- Soft face on a gripper's steel fingertip. It presses outward inside plastic parts at up to 60 °C and must not mark them.
- Seat: a flat 8 mm wide and 19 mm long, 3.1 mm from the tool's centre line when closed. Datum is the middle of this flat.
- The steel is 3 mm thick, with two 3.5 mm through holes 5.5 mm above and below the datum. Nothing may stick out behind it.
- Closed, two opposite pads must slip into a 14 mm round bore. Open, they hold bores up to 28 mm. Each finger swings on a pivot 43 mm above its tip, so in a 28 mm bore the pad leans about 12°, lower end outward.
- Load: up to 23 N pressing, plus up to 4 N along the tip from the held part.
- Worn pads get replaced.
- 2,000 a year; little money for moulds.

NBR grips plastic without scratching it and stands 60 °C. Compression moulding needs only a simple two-part mould, parted at the bonded face.

The pad is 2.85 mm thick, so a closed pair measures 11.9 mm over the ribs and 12.6 mm across the corners, inside the 14 mm bore. Its face is crowned at R8 across the width, close to the smallest bore's radius. In bores over 16 mm it touches at the middle of its width. The wider the bore, the more the pad leans and the more of the load its lowest ribs take.

Ten round ribs at 1.7 mm pitch stand about 0.5 mm proud. The rubber between them lies above the ribs' centres, so nothing locks in the mould. The lower end thins to 0.9 mm as a lead-in.

A 0.6 mm base keeps the whole 8 × 19 mm back for adhesive. Two 3.4 mm pegs locate the pad and carry load along the tip. At 2.6 mm long they stay inside the steel.

The model, in build123d:

```python
"""Pad. Ribbed pad. Origin: the middle of the face that is bonded to the tip; the ribs face +x."""

from build123d import *

finger_l = 43                       # pivot line to the tips
tip_t = 8
tip_l = 19
peg_pitch = 11
pad_t, pad_nose_t, pad_heel_t = 2.85, 0.9, 1.8
rib_count, rib_pitch, rib_r = 10, 1.7, 1
crown_r, pad_base = 8, 0.6                              # crowned to suit a round bore
peg_d, peg_l, peg_lead = 3.4, 2.6, 0.6
tip_top = tip_l - finger_l
pad_z = tip_top - tip_l / 2
peg_zs = [pad_z - peg_pitch / 2, pad_z + peg_pitch / 2]
last_rib = (rib_count - 1) * rib_pitch / 2
UP = (Align.CENTER, Align.CENTER, Align.MIN)

rib_x, end = pad_t - rib_r, tip_l / 2
shoulder_x = rib_x + rib_r / 2
with BuildPart() as pad:
    with BuildSketch(Plane.XZ):
        Polygon((0, -end), (pad_nose_t, -end), (shoulder_x, -last_rib - rib_r * 0.8), (shoulder_x, last_rib + rib_r), (pad_heel_t, end), (0, end), align=None)
        with Locations((rib_x, 0)), GridLocations(0, rib_pitch, 1, rib_count):
            Circle(rib_r)
    revolve(axis=Axis((pad_t - crown_r, 0, 0), (0, 0, 1)))
    Box(2 * pad_t, tip_t, tip_l, align=(Align.MIN, Align.CENTER, Align.CENTER), mode=Mode.INTERSECT)
    Box(pad_base, tip_t, tip_l, align=(Align.MIN, Align.CENTER, Align.CENTER))

    # Two pegs locate it and carry the load along the tip
    with Locations(*[Plane((0, 0, z - pad_z), z_dir=(-1, 0, 0)) for z in peg_zs]):
        Cylinder(peg_d / 2, peg_l, align=UP)
    chamfer(pad.edges().group_by(Axis.X)[0], peg_lead)

result = pad.part
```
